Fitters open this cover to set a servo motor's position sensor, then close it again against splashed coolant and dust (IP54). It goes on a rear shield 115 mm square, with a 96 H8 bore at least 7 mm deep whose mouth is chamfered for a seal, and four M4 threads at 57 mm radius, the first 32° anticlockwise from the horizontal, seen from outside, and the rest at 90° steps. The end of the spinning shaft stops 1 mm short of the joint face, and a nut on it, 21 mm across its corners, ends 2.6 mm short. The cover carries no load except the force needed to free it from its seal. It may reach 115 °C; 2,000 are needed a year.

A thin plate with a plug is a natural die casting, and 2,000 a year justify the die. A380 fills the 3.5 mm plate; the spigot is turned, because it has to seal.

The spigot is 95.92 mm across and 6.8 mm long. Its groove squeezes a 2 mm O-ring to 1.5 mm, a quarter. Inside, the cover is dished to 0.5 mm above the joint face, so the shaft's end has 1.5 mm of air and the plate keeps 3 mm there.

The O-ring holds the cover fast even with the screws out. Two notches under opposite edges, 10 mm wide and 1.5 mm high, take a screwdriver. They stop at 50 mm radius, 2 mm outside the spigot, which keeps the blade off the sealing bore.

The model, in FreeCAD:

```python
"""Rear cover."""

import FreeCAD as App
import Part
from FreeCAD import Vector
from math import cos, radians, sin, sqrt, tan

BEVEL = 9.5
SPIGOT_L = 7
SPIGOT_PLAY = 0.08
CORD_GROOVE_W = 2.8
CORD_GROOVE_DEPTH = 1.5
LEAD_IN = 0.5
CLEAR = {3: 3.4, 4: 4.5, 5: 5.5, 6: 6.6}  # ISO 273 medium
COVER_W, COVER_T, COVER_BORE_D, COVER_SPIGOT_WALL = 109, 3.5, 96, 4.5
COVER_SCREW_R = 57
COVER_SCREW_ANGLE = 32
PRY_W, PRY_H, PRY_R = 10, 1.5, 50  # two notches under the cover's rim, for a screwdriver


def slope(degrees):
    return tan(radians(degrees))


def polar(r, degrees):
    return r * cos(radians(degrees)), r * sin(radians(degrees))


def ring_of(r, count, first=0):
    return [polar(r, first + k * 360 / count) for k in range(count)]


COVER_SCREWS = ring_of(COVER_SCREW_R, 4, COVER_SCREW_ANGLE)


def turned(outline):
    """The solid that an outline of (diameter, z) sweeps about z."""
    points = [Vector(d / 2, 0, z) for d, z in outline]
    face = Part.Face(Part.makePolygon(points + points[:1]))
    return face.revolve(Vector(0, 0, 0), Vector(0, 0, 1), 360)


def fillet_top(shape, z, radius):
    """Round the edges that lie at height z."""
    edges = [e for e in shape.Edges if abs(e.CenterOfMass.z - z) < 1e-4]
    return shape.makeFillet(radius, edges)


def octagon(width, bevel, z):
    half = width / 2
    quarter = [(half, half - bevel), (half - bevel, half)]
    points = [
        Vector(x * c - y * s, x * s + y * c, z)
        for c, s in ((1, 0), (0, 1), (-1, 0), (0, -1))
        for x, y in quarter
    ]
    return Part.makePolygon(points + points[:1])


def rounded_square(x, y, width, radius, z):
    """A square outline about (x, y) with rounded corners."""
    c = width / 2 - radius
    corners = [(c, c), (-c, c), (-c, -c), (c, -c)]
    arcs = [
        Part.makeCircle(radius, Vector(x + dx, y + dy, z), Vector(0, 0, 1), 90 * k, 90 * (k + 1))
        for k, (dx, dy) in enumerate(corners)
    ]
    edges = []
    for k, arc in enumerate(arcs):
        following = arcs[(k + 1) % 4]
        start = arc.valueAt(arc.LastParameter)
        end = following.valueAt(following.FirstParameter)
        edges += [arc, Part.makeLine(start, end)]
    return Part.Wire(edges)


def spigot_outline(bore_d, root, way):
    """A spigot from its root to its tip, with the groove for an O-ring in its middle."""
    d, groove_d = bore_d - SPIGOT_PLAY, bore_d - 2 * CORD_GROOVE_DEPTH
    near, far, tip = (SPIGOT_L - CORD_GROOVE_W) / 2, (SPIGOT_L + CORD_GROOVE_W) / 2, SPIGOT_L - 0.2
    steps = [(d, 0), (d, near), (groove_d, near), (groove_d, far), (d, far), (d, tip - LEAD_IN), (d - 2 * LEAD_IN, tip)]
    return [(across, root + way * z) for across, z in steps]


COVER_SPIGOT = spigot_outline(COVER_BORE_D, 0, -1)


def cover_dish():
    """The hollow inside the cover's spigot."""
    d, depth = COVER_BORE_D - 2 * COVER_SPIGOT_WALL, SPIGOT_L
    cone = Part.makeCone(d / 2 + (depth + 0.5) * slope(5), d / 2, depth + 0.5, Vector(0, 0, -depth))
    return fillet_top(cone, 0.5, 1.5)


def cover_plate():
    inset = COVER_T * slope(3)
    bottom = octagon(COVER_W, BEVEL, 0)
    # the bevels lean in by the same draft as the sides
    top = octagon(COVER_W - 2 * inset, BEVEL - inset * (2 - sqrt(2)), COVER_T)
    return fillet_top(Part.makeLoft([bottom, top], True, True), COVER_T, 1)


def pry_notches():
    inset = PRY_H * slope(10)
    notches = []
    for x, y in ring_of(PRY_R + PRY_W / 2, 2, 90):
        bottom = rounded_square(x, y, PRY_W, 2, 0)
        top = rounded_square(x, y, PRY_W - 2 * inset, 2 - inset, PRY_H)
        notches.append(fillet_top(Part.makeLoft([bottom, top], True, True), PRY_H, 0.6))
    return notches


part = cover_plate()
part = part.fuse(turned([(0, 0), *COVER_SPIGOT, (0, COVER_SPIGOT[-1][1])])).removeSplitter()
part = part.cut([cover_dish(), *pry_notches()])
part = part.cut([Part.makeCylinder(CLEAR[4] / 2, COVER_T, Vector(x, y, 0)) for x, y in COVER_SCREWS])

result = part.removeSplitter()
Part.show(result)
```
